Each pod of a towed vehicle ends in a tail that must come off on deck, to reach a drive. The pods flood, and must empty quickly as the vehicle is hoisted nose up.

Take the hull's aft edge as datum; the hull is 226 mm across.
- A fixed ring, 220.2 mm across and 10 mm thick, has its middle 69 mm aft. It can take M5 threads in its rim.
- Two oblong plugs, 54 mm wide, leave the pod at right angles to each other. Their aft ends are round, about axes 15 mm aft, and they reach 94 mm forward into notches in the hull. The tail has to slide past them from behind.
- It encloses at least 7.7 litres of foam aft of the ring, which at 300 kg/m³ lifts with about 55 N. A 50 mm way through the foam's middle lets the water out.
- It may reach 400 mm aft.

Speed is 5 knots. We make 40 a year.

Volume for foam and a clean wake pull against each other. A pointed tail holds too little foam, and a plain cylinder drags. I keep the full 226 mm for over a third of the length, then taper at 13° to a blunt end 140 mm across. The knee between them has a radius of 350 mm. The piece is 359.5 mm long, and leaves 0.5 mm to the hull.

A 70 mm hole in the end drains the pod when it hangs nose up.

The load is small, so a 2.5 mm wall of PA12 will do. Sintering makes the closed curve in one piece without a mould, which suits 40 a year.

Two notches of 27.75 mm radius run out through the front rim, so the tail slides straight on past the plugs with 0.75 mm to spare. The bore is 221 mm, an easy fit on the ring. Five radial M5 screws hold it there, and taking them out frees the whole tail.

The model, in CadQuery:

```python
"""Tail cone. z runs forward from the blunt end; the hull's aft edge, the brief's datum, is at z = 360."""

import math
import cadquery as cq

POD_R = 113
TAIL_Z = 360  # hull meets the tail cone
SEAM_GAP = 0.5
CLEAR = {3: 3.4, 4: 4.5, 5: 5.5, 6: 6.6, 8: 9}
TAIL_RING_Z, TAIL_RING_T = 286, 10
CONE_T, CONE_KNEE_Z, CONE_KNEE_R, CONE_END_R, CONE_EDGE_R = 2.5, 185, 350, 70, 10
DRAIN_D = 70
CONE_SCREWS = (45, 135, 195, 255, 315)
HINGE_Z = 345
STUB_PLUG_R = 27
STUB_PLUG_FRONT = -82
DOWN = (0, 0, -1)


def sin(degrees):
    return math.sin(math.radians(degrees))


def cos(degrees):
    return math.cos(math.radians(degrees))


def tan(degrees):
    return math.tan(math.radians(degrees))


def polar(r, angle, z=0):
    return (r * cos(angle), r * sin(angle), z)


def root_plane(k, at, z):
    """Across the plug that leaves along +x (k = 0) or +y (k = 1)."""
    if k == 0:
        return cq.Plane(origin=(at, 0, z), xDir=DOWN, normal=(1, 0, 0))
    return cq.Plane(origin=(0, at, z), xDir=DOWN, normal=(0, 1, 0))


NOTCH_R = STUB_PLUG_R + 0.75


def stub_notch(plane):
    """The room for a plug, in hull and tail cone."""
    return (
        cq.Workplane(plane)
        .center(STUB_PLUG_FRONT / 2, 0)
        .slot2D(2 * NOTCH_R - STUB_PLUG_FRONT, 2 * NOTCH_R)
        .extrude(20, both=True)
    )


CONE_SCREW_Z = TAIL_RING_Z + TAIL_RING_T / 2


def cone_line(inset):
    """The cone's flank from its drain to its rim, so much inside the skin: the ends of its lines and arcs."""
    slope = math.degrees(math.atan2(POD_R - CONE_END_R, CONE_KNEE_Z))
    edge_x, edge_z = CONE_END_R - inset * tan(45 - slope / 2), inset
    knee_x, knee_z = POD_R - inset, CONE_KNEE_Z + inset * tan(slope / 2)
    # from each corner to the ends of its arc
    edge = (CONE_EDGE_R - inset) * tan(45 - slope / 2)
    knee = (CONE_KNEE_R - inset) * tan(slope / 2)
    return [
        (DRAIN_D / 2, inset),
        (edge_x - edge, edge_z),
        (edge_x + edge * sin(slope), edge_z + edge * cos(slope)),
        (knee_x - knee * sin(slope), knee_z - knee * cos(slope)),
        (knee_x, knee_z + knee),
        (POD_R - inset, TAIL_Z - SEAM_GAP),
    ]


outer, inner = cone_line(0), cone_line(CONE_T)[::-1]
cone = (
    cq.Workplane("XZ")
    .moveTo(*outer[0])
    .lineTo(*outer[1])
    .tangentArcPoint(outer[2], relative=False)
    .lineTo(*outer[3])
    .tangentArcPoint(outer[4], relative=False)
    .lineTo(*outer[5])
    .lineTo(*inner[0])
    .lineTo(*inner[1])
    .tangentArcPoint(inner[2], relative=False)
    .lineTo(*inner[3])
    .tangentArcPoint(inner[4], relative=False)
    .lineTo(*inner[5])
    .close()
    .revolve(360, (0, 0, 0), (0, 1, 0))
)

for n in (0, 1):
    cone = cone.cut(stub_notch(root_plane(n, POD_R, HINGE_Z)))

for a in CONE_SCREWS:
    plane = cq.Plane(origin=polar(POD_R, a, CONE_SCREW_Z), xDir=DOWN, normal=polar(1, a))
    cone = cone.cut(cq.Workplane(plane).circle(CLEAR[5] / 2).extrude(CONE_T + 1, both=True))

result = cone
```
